- Drives six parallel conveyor belts from one chain.
- Datum: the centre of the middle bearing, x along the shaft.
- Bearings: sealed insert units of 20 bore with set screws, at x = -660, 0 and 660.
- Pulleys: 20 bore, 42 wide, held by set screws, at x = ±90, ±270 and ±450.
- Sprocket: 20 bore, chain line at x = 728, outer face at 731.6, pitch radius 30.5. A 6 mm spring pin crosses its hub at x = 713.
- A guard's wall stands at x = 775.
- Torque: 12 N m running, 24 at peak. Each belt pulls sideways with about 200 N.
- Damp and dusty; 40 a year.

Everything on this shaft has a 20 mm bore, so bright C45 bar can be used as drawn, with no turned seats. I check that 20 is enough.

Three belts between two bearings bend it with about 60 N m: 60,000 / 785 = 76 MPa. At peak the chain pulls 24 / 0.0305 = 787 N, 68 mm outside the last bearing, which gives 68 MPa there. Torsion adds 15 MPa. C45 carries that.

The bar runs from x = -680 to 736, 1,416 mm in all. That is 20 past the left bearing's centre and about 4 past the sprocket, well clear of the guard. One 6 mm cross hole takes the sprocket's pin. There are no keyways, since set screws hold the pulleys.

The ends have 1 mm chamfers so that bearings and pulleys slide on. It is zinc plated.

CAD program (CadQuery, mm):

```python
"""Head shaft, drawn along z: z here is the x along the shaft, from the middle bearing's centre."""

import cadquery as cq

TUBE = 60
OUTER = 740
INNER = OUTER - TUBE
SHAFT = 20
SPROCKET_PIN = 15
LANE_CHAIN_X = 728

start = -INNER
end = LANE_CHAIN_X + 8
pins = [LANE_CHAIN_X - SPROCKET_PIN]

shaft = (
    cq.Workplane("XY", origin=(0, 0, start))
    .circle(SHAFT / 2)
    .extrude(end - start)
    .edges("%CIRCLE")
    .chamfer(1)
)
pin_holes = (
    cq.Workplane("YZ")
    .pushPoints([(0, z) for z in pins])
    .circle(6 / 2)
    .extrude(SHAFT, both=True)
)

result = shaft.cut(pin_holes)
```
